Design the housing that carries a servo motor's power receptacle on top of its frame and leads the wires inside. Positions are from the receptacle's upright axis and the frame's flat top.

- Receptacle: flange 44.5 mm square, four M3 screws on a 34.9 mm square. Its rear is 35 mm across and, with the solder cups, reaches 15 mm down.
- Frame: a 36 × 12 mm window, centred 23 mm behind the axis. Four M6 threads, 41.5 mm to each side, 9.5 and 32.5 mm behind the axis. Near the sides, grooves run back to 2 mm behind the axis; nearer the middle they stop 24 mm ahead of it. The frame ends 38 mm behind the axis.
- Three phase leads and an earth lead, 3.8 mm thick, with slack to lift the receptacle by 20 mm for soldering. The earth lead needs an M4 screw on bare metal.
- IP67 at both joints; the frame must be earthed through the block.
- 3000 a year.

The room inside has to be wide below and round above, which a casting gives in one piece. A356 from a gravity die suits 3000 a year; the two joint faces, the gasket's recess, the earth patch and the holes are machined.

The body is 50 mm wide, 61 mm long and 38.8 mm high. A 37 mm well takes the receptacle's rear and opens into a duct of 40 × 51 mm, 26.8 mm high, where the leads' slack lies over the window. The duct's walls are about 5.5 mm thick.

Feet 8.8 mm thick spread to 95 mm for the M6 screws. They start 4 mm behind the axis, clear of the frame's grooves, and sweep up into the walls.

Round the duct a recess 0.8 mm deep takes a gasket 1 mm thick. Outside it the block stands on metal, which sets the squeeze and carries the earth. The M3 threads are blind. The earth screw goes into a milled patch in the duct's roof.

The model, in build123d:

```python
"""Connector block. z runs up the receptacle's axis, and y forward; z = 0 is the floor of the gasket's recess, 0.8 above the frame's flat top."""

import math
from build123d import *

STOCK = 1.5
EDGE_BREAK = 0.4  # on the castings' cut edges that a hand meets
GASKET_FITTED = 0.8
PITCH = {3: 0.5, 4: 0.7, 5: 0.8, 6: 1, 8: 1.25}  # ISO 261 coarse
CLEAR = {3: 3.4, 4: 4.5, 5: 5.5, 6: 6.6, 8: 9}  # ISO 273 medium
FLANGE_T = 20
EDGE_R = 3
FRAME_L = 151
FOOT_HOLES = [(x, z) for x in (-41.5, 41.5) for z in (142.5, 165.5)]  # across, and behind the front face of the motor's mounting flange, from which REAR_Z, POWER_Z and FOOT_Z count too
REAR_Z = FLANGE_T + FRAME_L
POWER_Z, FOOT_Z = 133, 137
BLOCK_W, BLOCK_H, BLOCK_FRONT, BLOCK_EDGE_R, BLOCK_DRAFT = 50, 38, 23, 3, 1
BLOCK_BACK, FOOT_FRONT = POWER_Z - REAR_Z, POWER_Z - FOOT_Z
FOOT_W, FOOT_T, FOOT_BLEND = 95, 8, 7
WELL_D, DUCT_W, DUCT_FRONT, DUCT_BACK, DUCT_H, CORE_DRAFT = 37, 40, 18, -33, 26, 2  # the leads' slack lies in the duct
EARTH_AT = (-7, -27)
EARTH_TURN = 10
EARTH_TAP = 7.5
SOCKET_TAP = 7.5
EARTH_SEAT, EARTH_SEAT_W, EARTH_SEAT_L = DUCT_H + 1, 10, 14  # a milled patch, left bare
DUCT_MIDDLE, DUCT_R = (DUCT_FRONT + DUCT_BACK) / 2, 5
GASKET_LAND, GASKET_ROOM = 3, 0.5  # it lies in a recess; round it the block stands on bare metal, which sets the squeeze and carries the earth
POWER_SOCKET = (44.5, 3.2, 34.9, 3.7, 38.1, 22, 35, 9)  # shell size 24


def square_of(pitch):
    return [(x * pitch / 2, y * pitch / 2) for x, y in ((1, 1), (-1, 1), (-1, -1), (1, -1))]


def outline(corners, plane=Plane.XY):
    """A sketch through corners; a third number rounds that corner."""
    with BuildSketch(plane) as sketch:
        Polygon(*[corner[:2] for corner in corners], align=None)
        for x, y, *radius in corners:
            if radius:
                fillet(sketch.vertices().sort_by_distance((x, y, 0))[0], radius[0])
    return sketch.sketch


def section(corners):
    """Half a section (r, z), to be revolved about z."""
    return outline(corners, Plane.XZ)


def tap_drill_depth(d, depth):
    return depth + 1.6 * PITCH[d]


def tapped_hole(d, depth):
    """A blind thread that runs from z = 0 down, with the drill's run-out and point under it."""
    core, floor = (d - PITCH[d]) / 2, tap_drill_depth(d, depth)
    with BuildPart() as hole:
        revolve(section([(0, 0), (d / 2, 0), (d / 2, -depth), (core, -depth), (core, -floor), (0, -floor - core * math.tan(math.radians(20)))]), Axis.Z)
    return hole.part


def from_front(z):
    """A face that looks down, with x and y swapped as seen from there."""
    return Plane((0, 0, z), x_dir=(0, 1, 0), z_dir=(0, 0, -1))


def swapped(points):
    return [(y, x) for x, y in points]


def face_at(part, z):
    """The largest face across the axis at this station."""
    return part.faces().filter_by(Plane.XY).filter_by_position(Axis.Z, z - 0.01, z + 0.01).sort_by(SortBy.AREA)[-1]


def rims_at(part, *stations):
    return [edge for z in stations for edge in face_at(part, z).outer_wire().edges()]


BLOCK_HOLES = [(x, POWER_Z - z) for x, z in FOOT_HOLES]
BLOCK_BASE = -GASKET_FITTED - STOCK


def duct_outline(wider=0, z=0):
    with BuildSketch(Plane.XY.offset(z)) as sketch:
        with Locations((0, DUCT_MIDDLE)):
            RectangleRounded(DUCT_W + 2 * wider, DUCT_FRONT - DUCT_BACK + 2 * wider, DUCT_R + wider)
    return sketch.sketch


def block_duct():
    """The room under the block, from the receptacle's well to the frame's window."""
    with BuildPart() as duct:
        extrude(duct_outline(z=BLOCK_BASE), amount=DUCT_H - BLOCK_BASE, taper=CORE_DRAFT)
        fillet(duct.edges().group_by(Axis.Z)[-1], 1.5)
    return duct.part


def connector_block_casting():
    base, top = Plane.XY.offset(BLOCK_BASE), BLOCK_H + STOCK
    with BuildPart() as casting:
        with BuildSketch(base):
            with Locations((0, (BLOCK_FRONT + BLOCK_BACK) / 2)):
                RectangleRounded(BLOCK_W + 1, BLOCK_FRONT - BLOCK_BACK + 1, BLOCK_EDGE_R)
        extrude(amount=top - BLOCK_BASE, taper=BLOCK_DRAFT)
        with BuildSketch(base):
            with Locations((0, (FOOT_FRONT + BLOCK_BACK) / 2)):
                RectangleRounded(FOOT_W, FOOT_FRONT - BLOCK_BACK, EDGE_R)
        extrude(amount=FOOT_T + FOOT_BLEND - BLOCK_BASE, taper=BLOCK_DRAFT)
        for side in (1, -1):  # each foot sweeps up into the wall
            wall = side * (BLOCK_W / 2 + 0.4)
            sweep_out = [(wall, FOOT_T, FOOT_BLEND - 0.5), (side * FOOT_W, FOOT_T), (side * FOOT_W, top), (wall, top)]
            extrude(section(sweep_out), amount=FOOT_W, both=True, mode=Mode.SUBTRACT)
        add(block_duct(), mode=Mode.SUBTRACT)
        revolve(section([(0, DUCT_H - 2), (WELL_D / 2 - 0.5, DUCT_H - 2), (WELL_D / 2, top), (0, top)]), Axis.Z, mode=Mode.SUBTRACT)
    return casting.part


with BuildPart() as block:
    add(connector_block_casting())
    split(bisect_by=Plane.XY.offset(-GASKET_FITTED), keep=Keep.TOP)
    extrude(duct_outline(GASKET_LAND + GASKET_ROOM), amount=-STOCK, mode=Mode.SUBTRACT)
    split(bisect_by=Plane.XY.offset(BLOCK_H), keep=Keep.BOTTOM)
    chamfer(rims_at(block.part, BLOCK_H), EDGE_BREAK)
    with Locations(*BLOCK_HOLES):
        Hole(CLEAR[6] / 2)
    with Locations(Plane.XY.offset(BLOCK_H)), Locations(*square_of(POWER_SOCKET[2])):
        add(tapped_hole(3, SOCKET_TAP), mode=Mode.SUBTRACT)
    with BuildSketch(Plane.XY.offset(EARTH_SEAT)):
        with Locations(Pos(*EARTH_AT) * Rot(Z=EARTH_TURN) * Pos(EARTH_SEAT_L / 2, 0)):
            SlotCenterToCenter(EARTH_SEAT_L, EARTH_SEAT_W)
    extrude(amount=-EARTH_SEAT_W / 2, mode=Mode.SUBTRACT)
    with Locations(from_front(EARTH_SEAT)), Locations(*swapped([EARTH_AT])):
        add(tapped_hole(4, EARTH_TAP), mode=Mode.SUBTRACT)

result = block.part
```
